A splash cover, a loose 3 mm board, slopes up from the front of a cart to four leaning uprights. It needs a rest at each of them. That makes four a year.

The datum is the line where the board's underside meets the upright's front face. That face is 20 mm wide and leans back by 15°. It has a 6 mm slot down its middle that takes M4 screws at any height. The board falls toward the front at 9.6° to the level, so it makes 24.6° with the square to the upright's face.

The board just lies there and is lifted off often. Someone will lean a hand on it: allow 50 N at the outer end of each rest. The board must bear on at least 20 mm. The screw is driven square to the upright, from the front, with the rest in place. Water runs over it.

The odd angle decides the process. Printed from nylon powder, a bracket with a 24.6° top costs no extra set-up, and PA12 does not mind the water.

It is as wide as the upright, 20 mm. The top reaches out 25 mm and falls with the board, so the board lies flat on it. A back plate, 4 mm thick, runs 34 mm down the upright's face, with one 4.5 mm hole.

The ledge tapers from 8 mm at the back plate to 4 mm at its tip. With 50 N at the tip the lever to the root is 21 mm, which gives 1.05 N m and 5 MPa, low for this nylon. The back plate is the weaker place, as it carries the load down to the one screw. The lever to its middle is 23 mm, so 1.15 N m bends its 4 mm: 22 MPa over the full width, and 28 MPa across the screw hole. Printed PA12 breaks at about 45 MPa, so it holds, with 1.6 times in hand.

I put the screw 26 mm below the datum. The ledge's tip hangs down to 15.5 mm, and the screw's 7.6 mm head begins at 22, so a driver passes straight underneath.

CAD program (FreeCAD, mm):

```python
"""Cover ledge."""

import FreeCAD as App
import Part
from FreeCAD import Vector
from math import radians, tan

CLEARANCE = {2.5: 2.9, 3: 3.4, 4: 4.5, 5: 5.5, 6: 6.6, 8: 9.0}

STICK = 20
LEAN = 15
COVER_TILT = 9.6
LEDGE = (25, 4, 26)  # on each upright, under the deck cover's rear edge: reach, wall, and down to its screw


def make_ledge():
    """Its back lies on the upright's face, y = 0; z runs up the upright to the deck cover's underside."""
    (reach, wall, screw), fall = LEDGE, tan(radians(LEAN + COVER_TILT))
    side = [(0, 0), (-reach, -reach * fall), (-reach, -reach * fall - wall), (-wall, -wall * fall - 2 * wall), (-wall, -screw - 8), (0, -screw - 8)]
    points = [Vector(-STICK / 2, y, z) for y, z in side]
    ledge = Part.Face(Part.makePolygon(points + points[:1])).extrude(Vector(STICK, 0, 0))
    hole = Part.makeCylinder(CLEARANCE[4] / 2, wall + 2, Vector(0, -wall - 1, -screw), Vector(0, 1, 0))
    return ledge.cut(hole)


result = make_ledge()
Part.show(result)
```
